- One of two equal plates that form a landing leg of a drone, one on each side of a 19 mm square arm.
- Datum: midpoint between two M3 bolts through the arm at mid-height, 50 mm apart along it. u runs outward along the arm, v upward.
- Ground: v = -165.
- A propeller 279 mm across turns about the upright axis u = 140, its blades between v = -42 and -56. Keep at least 15 mm from its tips.
- For a wide stance, the foot should stand outboard of u = 0.
- Load: a 3 g landing of 3.36 kg on two legs, so 50 N a leg and 25 N a plate, upward at the foot.
- Grass, grit and sun.
- 16,000 a year; no budget for tooling.

The blade tips reach u = 0.5, right under the midpoint between the bolts, so a straight leg is out. I bend the plate: the thigh runs inboard to a knee near v = -55, about 22 mm clear of the tips, and the shank returns under the disc to a foot between u = 11 and 28.

Flat 1.6 mm glass-epoxy suits this shape, since the router cuts a knee as easily as a straight edge and needs no tool. The thigh is 21 mm wide with a 4.5 mm slot. At the slot's lower end 25 N acts on a 59 mm lever: 1,475 N mm over 116 mm³, or 13 MPa, far below the laminate's strength.

A single thin sheet would buckle sideways. Three holes down the knee and shank take 19 mm spacers that tie it to its twin. Radii of 20 to 30 mm ease the bends. A second slot lies between the bolts.

The model, in build123d:

```python
"""Leg plate."""

from build123d import *

M3_HOLE = 3.2
ARM_Z = 165
SHEET = 1.6
LEG_OUTLINE = [(32, 8, 5), (-32, 8, 5), (-32, -12, 30), (-48, -57, 25), (11, -ARM_Z, 3), (28, -ARM_Z, 3),
               (-24, -52, 25), (-11, -16, 20), (32, -8, 5)]
LEG_BOLT_PITCH = 50
LEG_SPACERS = [(-32 + 24.5 * k, -56 - 50 * k) for k in range(3)]
LEG_SLOTS = [((-26, -30), 28, 70), ((0, -2), 26, 0)]  # centre, length, angle
LEG_SLOT_W = 4.5


def rounded_outline(corners, plane=Plane.XY):
    """A face through corners (x, y, radius)."""
    with BuildSketch(plane) as outline:
        Polygon(*[(x, y) for x, y, _ in corners], align=None)
        for x, y, radius in corners:
            if radius:
                fillet(outline.vertices().sort_by_distance((x, y, 0))[0], radius)
    return outline.sketch


LEG_BOLTS = [(side * LEG_BOLT_PITCH / 2, 0) for side in (1, -1)]

with BuildPart() as leg:
    extrude(rounded_outline(LEG_OUTLINE), amount=SHEET)
    with Locations(*LEG_BOLTS, *LEG_SPACERS):
        Hole(M3_HOLE / 2)
    with BuildSketch():
        for centre, length, angle in LEG_SLOTS:
            with Locations(centre):
                SlotOverall(length, LEG_SLOT_W, rotation=angle)
    extrude(amount=SHEET, mode=Mode.SUBTRACT)

result = leg.part
```
